- Carries a delivery robot's scanner nose and its two bumper switches on the frame's front tube.
- Datum: centre of the tube's front face; x sideways, z up. The tube is 25 high.
- To the tube: M6 bolts at x = ±100 and ±125, z = 0. The welded frame scatters by up to 1 mm.
- Nose shelves: M5 at x = ±40, z = +52.5 and -55.5, through a 2 mm plastic liner on the plate's front. Collar: M4 at x = ±76, z = +52.5 and -82.5.
- Cable bushes of 21.4 mm at x = 0, z = -89.5, +19.5 and +83.5.
- Switches: M12 necks, 17 long with two 3 mm nuts, at x = ±153, z = -34.5. They need 3.5 of setting either way.
- The moving bumper's shelf passes at z = -20.5 to -14.5, from x = ±102 outward. Its buttress meets the tube beyond x = ±146.
- Load: 350 N backward on the upper shelf, at z = +60.
- Damp air; 12 a year.

Every neighbour meets one plane, so a flat plate does it all: 5052, laser cut and left bare.

The switches set the thickness. A 17 mm neck less two 3 mm nuts and 7 mm of setting leaves 4 mm.

Is 4 mm strong enough? The push at z = +60 tips the plate over the tube's top edge, 47.5 below: 350 x 47.5 = 16.6 N m. Two wings, 32 high at their roots, take this to the bolts by twisting: 3 x 8,300 / (32 x 4²) = 49 MPa of shear, under half the alloy's yield.

These wings follow the tube to x = ±137 and stop there, so the bumper's buttress reaches the tube itself. Lower ears carry the switches. Between wing and ear an 11.5 mm slot lets the 6 mm bumper shelf pass, with 2.5 above it and 3 below.

The tube's bolts get 8 mm holes under large washers, which take up the frame's scatter. Holes for shelves and collar have normal clearance, since those pieces must line up with each other.

CAD program (FreeCAD, mm):

```python
"""Nose bracket. Carries the sensors and the bumpers' switches on the frame, clear of the shell.
The origin lies on the floor under the robot's rear axle, and the nose points to -y; the brief's datum is at (0, -440, 237.5)."""

import math

import FreeCAD as App
import Part
from FreeCAD import Vector

Y = Vector(0, 1, 0)
SIDES = (1, -1)
CLEAR = {3: 3.4, 4: 4.5, 5: 5.5, 6: 6.6, 8: 8.4, 12: 12.5}  # clearance holes


def paired(*spots):
    """Each spot on the left, and its mirror image on the right."""
    return [(side * x, *rest) for side in SIDES for x, *rest in spots]


LUG = 14
SWITCH_Z = 203
SWITCH_EAR = 11
NOSE_HIGH = 298
NOSE_BACK = -444
LINER = 2
LOWER_SHELF_TOP = 190
SHELF_SCREW_X = 40
SHELF_SCREW_DOWN = 8
SCANNER_TOP = 265
COLLAR_SCREWS = paired((76, 155), (76, 290))  # x, z
NOSE_BOLTS, NOSE_PLATE = paired((100,), (125,)), 4
DOME_CAMERA_UP = 23
SENSOR_LEAD_Z = 148
TUBE = 25
RAIL_X = 160
RAIL_Z = 250
RAIL_FRONT = NOSE_BACK + NOSE_PLATE
SETTING_HOLE = {5: 7, 6: 8}  # under large washers; they take up the scatter of the welded frame


def holes(d, spots, way, depth):
    return [Part.makeCylinder(d / 2, depth, Vector(*spot), way) for spot in spots]


def outline(points, r):
    """A face through the points, with its corners rounded to r."""
    arcs = []
    for i, corner in enumerate(points):
        back = (points[i - 1] - corner).normalize()
        ahead = (points[(i + 1) % len(points)] - corner).normalize()
        half_angle = back.getAngle(ahead) / 2
        inward = (back + ahead).normalize()
        reach = r / math.tan(half_angle)
        middle = corner + inward * (r / math.sin(half_angle) - r)
        arcs.append((corner + back * reach, middle, corner + ahead * reach))
    edges = []
    for i, arc in enumerate(arcs):
        edges.append(Part.LineSegment(arcs[i - 1][2], arc[0]).toShape())
        edges.append(Part.Arc(*arc).toShape())
    return Part.Face(Part.Wire(edges))


def symmetric(half):
    return [*half, *[(-x, y) for x, y in reversed(half)]]


BUTTRESS_X = RAIL_X - LUG / 2
SHELF_SCREWS = [(side * SHELF_SCREW_X, top - SHELF_SCREW_DOWN) for top in (NOSE_HIGH, LOWER_SHELF_TOP) for side in SIDES]
SCANNER_LEAD_Z = SCANNER_TOP - 8
NOSE_WAYS = [(0, SENSOR_LEAD_Z), (0, SCANNER_LEAD_Z), (0, NOSE_HIGH + DOME_CAMERA_UP)]
NOSE_BUSH_HOLE = 22


def nose_holes(way_d):
    """Screw holes and cable ways that liner and bracket share."""
    cutters = []
    for d, spots in ((CLEAR[5], SHELF_SCREWS), (way_d, NOSE_WAYS)):
        cutters += holes(d, [(x, RAIL_FRONT, z) for x, z in spots], -Y, NOSE_PLATE + LINER)
    return cutters


z = RAIL_Z - TUBE / 2
ear = [(BUTTRESS_X + SWITCH_EAR, SWITCH_Z - SWITCH_EAR), (BUTTRESS_X + SWITCH_EAR, SWITCH_Z + SWITCH_EAR), (86, SWITCH_Z + SWITCH_EAR)]
half = [(40, 105), (86, 140), *ear, (86, z - 12), (137, z - 12), (137, z + 13), (86, z + 20), (86, 305), (40, 345)]
plate = outline([Vector(x, RAIL_FRONT, up) for x, up in symmetric(half)], 5).extrude(-Y * NOSE_PLATE)
cutters = nose_holes(NOSE_BUSH_HOLE)
cutters += holes(CLEAR[4], [(x, RAIL_FRONT, up) for x, up in COLLAR_SCREWS], -Y, NOSE_PLATE)
cutters += holes(SETTING_HOLE[6], [(x, RAIL_FRONT, z) for x, in NOSE_BOLTS], -Y, NOSE_PLATE)
cutters += holes(CLEAR[12], paired((BUTTRESS_X, RAIL_FRONT, SWITCH_Z)), -Y, NOSE_PLATE)

result = plate.cut(cutters)
Part.show(result)
```
